- Insulates one side of a stator tooth from the coil wound on it, in a 200 V three-phase motor.
- Radii from the motor's axis: the tooth is 9 mm wide from 31 mm, behind its shoe, to 47.5 mm, where the yoke begins. The slot's midline lies 15° from the tooth's.
- The steel stack is 26 mm long and may come out 1 mm longer.
- Moulded end pieces reach 4 mm into the slot at both ends and can press the liner on the steel. They are 0.875 mm thick there, and the coil is wound over them.
- Every tenth of a millimetre here costs copper.
- The winding may reach 130 °C; resin is poured round it later.
- 480,000 a year.

The stack's length decides this one. The coil rests on the end pieces and so stands 1 mm off the steel all along the slot; a moulded wall of that thickness would cost no more copper. But walls moulded on the two end pieces would part by up to 1 mm in the middle when the stack comes out long. A film runs through under both. It shares the 1 mm with them, so it must be thin: I use PET electrical film of 0.125 mm, cut flat on a steel-rule die and folded over a hot form.

It is a channel 26 mm long. Its middle covers the 16.5 mm flank of the tooth. One wing stands 3.4 mm up behind the shoe and stops 0.45 mm short of the slot's midline. The other runs 8.1 mm along the yoke, almost to the joint with the next tooth, so the coil sees no bare steel.

The end pieces lap the film by 4 mm. If the stack comes out 1 mm too long, 3 mm of lap is still left as creepage distance. They also hold the film, so it needs no adhesive.

The model, in CadQuery:

```python
"""Slot liner."""

import math
import cadquery as cq

TEETH = 12
SHEETS, SHEET_T = 52, 0.5  # the stack may grow by 1, to a stacking factor of 0.963
TOOTH_W = 9
TOOTH_FROM = 31
TOOTH_TO = 47.5
FILM_T = 0.125
SLOT_GAP = 0.45
STACK = SHEETS * SHEET_T
HALF_PITCH = 180 / TEETH


def lean(depth, angle):
    return depth * math.tan(math.radians(angle))


def slot_edge(x):
    """Half the width that a tooth's winding may take at x."""
    return lean(x, HALF_PITCH) - SLOT_GAP


FILM_WINGS = slot_edge(TOOTH_FROM), lean(TOOTH_TO - FILM_T, HALF_PITCH) - 0.05  # where they end, behind the shoe and at the yoke's joint


def make_slot_liner():
    """Lies on the tooth's +y side; z = 0 is the middle of the stack."""
    half, (inner, outer) = TOOTH_W / 2, FILM_WINGS

    def course(t):
        return [(TOOTH_FROM + t, inner), (TOOTH_FROM + t, half + t), (TOOTH_TO - t, half + t), (TOOTH_TO - t, outer)]

    return (
        cq.Workplane("XY")
        .polyline(course(0) + course(FILM_T)[::-1])
        .close()
        .extrude(STACK / 2, both=True)
        .faces(">Y[1]")
        .edges("|Z")
        .fillet(FILM_T)
        .faces("<Y")
        .edges("|Z")
        .fillet(2 * FILM_T)
    )


result = make_slot_liner()
```
